The deck lift of a slope mower has eight joints where one flat steel link swings on another, and one pin serves them all. Taking the outer face of the first link as datum, the links lie from 0 to 6 mm and from 7 to 13 mm, each with a 10.1 mm hole, which in one link of two of the joints is a slot 13.1 mm long. They swing 42 degrees, slowly and a few times an hour. If one corner of the deck jams on the ground with both actuators at full force, the links pull across the pin with 5.5 kN. A dealer must be able to take the pin out from one side with hand tools, after years of wet grass. That makes 2,400 pins a year.

A headed pin with a spring clip comes out from one side and needs no thread. The body is 9.9 mm, which turns freely in 10.1 mm holes.

The links take up 13 mm, and the clip's groove begins 14.2 mm under the head, so 1.2 mm of end play keeps paint and dirt from binding the joint. The groove is 1.05 mm wide and 8 mm in diameter, for a standard 8 mm E-clip. It lies beyond both links, where the pin carries no shear. The head is 16 mm across and 3 mm high.

A pull of 5.5 kN across 77 mm² gives 71 MPa in shear. If the pin also bends between the links' middles, 7 mm apart, 5.5 kN × 3.5 mm makes about 200 MPa. C45 carries that; plain mild steel would be near its yield.

The pin is turned and grooved from bar, tumbled, and zinc plated against rust.

CAD program (FreeCAD, mm):

```python
"""Link pin. z = 0 is the first link's outer face, under the head; the links lie below it, toward -z."""

import FreeCAD as App
import Part
from FreeCAD import Vector

THICK = 6  # each link
PIN_D = 9.9
PIN_HEAD = 16
PIN_HEAD_H = 3
CLIP_D = 8
CLIP_GROOVE = 1.05
PIN_TIP = 2.5
LINK_GRIP = 2 * THICK + 2.2


def ends(edges):
    heights = [e.CenterOfMass.z for e in edges]
    low, high = min(heights), max(heights)
    return [e for e, z in zip(edges, heights) if z < low + 1e-4 or z > high - 1e-4]


grip = LINK_GRIP
head_d = PIN_HEAD
head_h = PIN_HEAD_H
length = grip + CLIP_GROOVE + PIN_TIP

head = Part.makeCylinder(head_d / 2, head_h)
shank = Part.makeCylinder(PIN_D / 2, length, Vector(0, 0, -length))
pin = head.fuse(shank).removeSplitter()
pin = pin.makeChamfer(0.5, ends([e for e in pin.Edges if isinstance(e.Curve, Part.Circle)]))

groove_base = Vector(0, 0, -grip - CLIP_GROOVE)
groove = Part.makeCylinder(PIN_D, CLIP_GROOVE, groove_base)
groove = groove.cut(Part.makeCylinder(CLIP_D / 2, CLIP_GROOVE, groove_base))
pin = pin.cut(groove)

result = pin
Part.show(result)
```
